A cover is needed for the rear opening through which a patrol robot's battery is changed. The opening is 178 mm wide, from 148 to 356 mm above the ground, and a foam seal round it reaches 9 mm further; spacers keep the cover 2 mm off the wall. M5 nuts sit in the wall 107 mm to each side of the middle, at heights of 152, 253 and 354 mm. The cover also keeps the 10.5 kg battery from sliding out: its rear end is 28 mm inside the cover, and hard braking in reverse may push with 100 N. A strap handle stands out 22 mm from that end; it is 90 mm wide, in the middle, and 220 to 245 mm above the ground. A tube below ends at 131 mm, a switch knob above begins at 379 mm. It lives outdoors and is taken off by hand tools; the yearly need is 200.

What matters is a flat face that presses evenly on the foam, so this is a folded sheet: 3 mm aluminium 5052, laser-cut and powder-coated. It is 230 mm wide and runs from 136 to 370 mm, clear of tube and knob.

The sides have a screw every 101 mm and stay plain. Along the top and bottom there are 214 mm between screws, and a plain edge would bow away from the seal there. Those two edges are folded outward by 18 mm, which makes them stiff. The bends leave the inner face flat from 142 to 364 mm, so the outermost 3 mm of the foam at the bottom and 1 mm at the top are pressed less. The foam is 8 mm wide, and at least 5 mm of it still gets the full squeeze.

Six 5.5 mm holes take M5 button heads. For the battery, two rubber buffers 25 mm across and 30 mm high are bonded to the inner face, 68 mm to each side of the middle and 230 mm above the ground, where they clear the handle. In the 28 mm gap they are squeezed by 2 mm, so the pack can't rattle.

The model, in build123d:

```python
"""Battery door. y = 0 is its inner face; top and bottom edge are folded outward."""

from build123d import *

DOOR = (115, 136, 370)
DOOR_T = 3
DOOR_SCREWS = [(x, z) for x in (-107, 107) for z in (152, 253, 354)]
ADD = Mode.ADD
CUT = Mode.SUBTRACT
FRONT, SIDE = Plane.XZ, Plane.YZ  # heights on FRONT count toward -y
CENTRE = [(0, 0)]


def outline(points):
    """A sketch through corners (u, v) or (u, v, radius)."""
    if sum(a[0] * b[1] - b[0] * a[1] for a, b in zip(points, [*points[1:], points[0]])) < 0:
        points = points[::-1]
    with BuildSketch(mode=Mode.PRIVATE) as sketch:
        Polygon(*[p[:2] for p in points], align=None)
        for u, v, radius in (p for p in points if len(p) == 3):
            fillet(sketch.vertices().sort_by_distance((u, v, 0))[0], radius)
    return sketch.sketch


def strip(points, t, radius=None):
    """Section of a folded sheet that lies to the left of the line through points."""
    radius, line = radius or t, [Vector(*p) for p in points]
    ways = [(b - a).normalized() for a, b in zip(line, line[1:])]
    near, far = [], []
    for point, before, after in zip(line, [ways[0], *ways], [*ways, ways[-1]]):
        other = point + Vector(0, 0, 1).cross(before + after) * (t / (1 + before.dot(after)))
        turn = before.cross(after).Z
        radii = [[radius + t], [radius]] if turn > 1e-6 else [[radius], [radius + t]] if turn < -1e-6 else [[], []]
        near.append((point.X, point.Y, *radii[0]))
        far.append((other.X, other.Y, *radii[1]))
    return outline(near + far[::-1])


def pad(sketch, start, end, on=Plane.XY, mode=ADD):
    extrude(on.offset(start) * sketch, amount=end - start, dir=on.z_dir, mode=mode)


def bosses(d, start, end, places=CENTRE, on=Plane.XY, mode=ADD):
    with BuildSketch(mode=Mode.PRIVATE) as sketch:
        with Locations(*places):
            Circle(d / 2)
    pad(sketch.sketch, start, end, on, mode)


def holes(d, start, end, places=CENTRE, on=Plane.XY):
    bosses(d, start, end, places, on, CUT)


half, bottom, top = DOOR
with BuildPart() as door:
    pad(strip([(18, top), (0, top), (0, bottom), (18, bottom)], DOOR_T), -half, half, SIDE)
    holes(5.5, -DOOR_T, 0, DOOR_SCREWS, FRONT)

result = door.part
```
